Small rollers press a robot's track belt onto the glass. Each turns on a fixed axle between two side plates. We need 2,400 axles a year, so seconds at the machine count.

- The plates' inner faces are 140 mm apart, and the axle also keeps them at that distance. Each has a plain 6.6 mm hole on the axle's line, reached from outside only.
- The roller is 100 mm wide and stands midway. A 6001 bearing (bore 12, width 8) is pressed into each end, flush with its face.
- The roller must not wander along the axle, and must come off for new bearings.
- Worst load: half the machine, 245 N, on one roller.
- Outdoors, wet; mass counts, as people carry the machine.

With 2,400 a year, both ends are alike, so one program turns each end in a collet. The bar is 14 mm 6061-T6, light and free of rust.

The length is the plates' 140 mm. Each end has an M6 thread, 13 mm deep, for a screw from outside. The bearing seats are 11.98 mm, a slip fit, so bearings come off the axle without a puller. They still sit tight in the roller, with the axle's 14 mm middle caught between their 12 mm bores, so the second bearing is pressed in after the axle. To change them, take off the clips and press the axle endwise: its shoulder drives one bearing out, and the other is then driven out through the roller. The 14 mm middle is 83.8 mm long and leaves 0.1 mm to each inner ring. Outside each bearing, a groove takes a 9 mm E-clip with 0.3 mm of play.

The groove is the weakest section. Each plate carries 123 N, and the groove lies up to 19.7 mm from it: 2.4 N m on 9 mm is 34 MPa, a small part of the alloy's yield. The tapping drill's point stops about 1 mm short of the groove, so the two don't weaken the same place.

The model, in CadQuery:

```python
"""Roller axle."""

import cadquery as cq

PITCH = {3: 0.5, 4: 0.7, 5: 0.8, 6: 1, 8: 1.25, 10: 1.5}
B6001 = (12, 28, 8)
SLIP = 0.02
TRACK_W = 100
BAY = 140  # between the track plates
BAR = 14
EDGE = 0.5

ROLLER_CLIP = (9, 1.1, 0.3)  # DIN 6799: groove, thickness, play to the bearing


def tap_hole(m, depth):
    """Drill, drilled depth, thread and its depth of a blind metric hole."""
    return round(m - PITCH[m], 1), depth + round(3 * PITCH[m]), m, depth


def turned(d, length):
    """A round bar centred on the origin, with both ends chamfered."""
    return cq.Workplane("XY").cylinder(length, d / 2).faces("<Z or >Z").edges().chamfer(EDGE)


def clip_groove(clip):
    root, thickness, play = clip
    return (
        cq.Workplane("XY", origin=(0, 0, TRACK_W / 2 + play))
        .circle(BAR)
        .circle(root / 2)
        .extrude(thickness + 0.05)
    )


def drilled(z, d, depth, thread, thread_depth):
    """A blind hole that ends in the drill's point, with its thread at the major diameter."""
    return (
        cq.Workplane("XZ")
        .polyline([
            (0, z),
            (thread / 2, z),
            (thread / 2, z - thread_depth),
            (d / 2, z - thread_depth),
            (d / 2, z - depth),
            (0, z - depth - 0.3 * d),
        ])
        .close()
        .revolve(360, (0, 0), (0, 1))
    )


seat_length = (BAY - TRACK_W) / 2 + B6001[2] + 0.1
axle = turned(B6001[0] - SLIP, BAY).union(turned(BAR, BAY - 2 * seat_length))

groove = clip_groove(ROLLER_CLIP)
tap = drilled(BAY / 2, *tap_hole(6, 13))

result = (
    axle
    .cut(groove)
    .cut(groove.mirror("XY"))
    .cut(tap)
    .cut(tap.mirror("XY"))
)
```
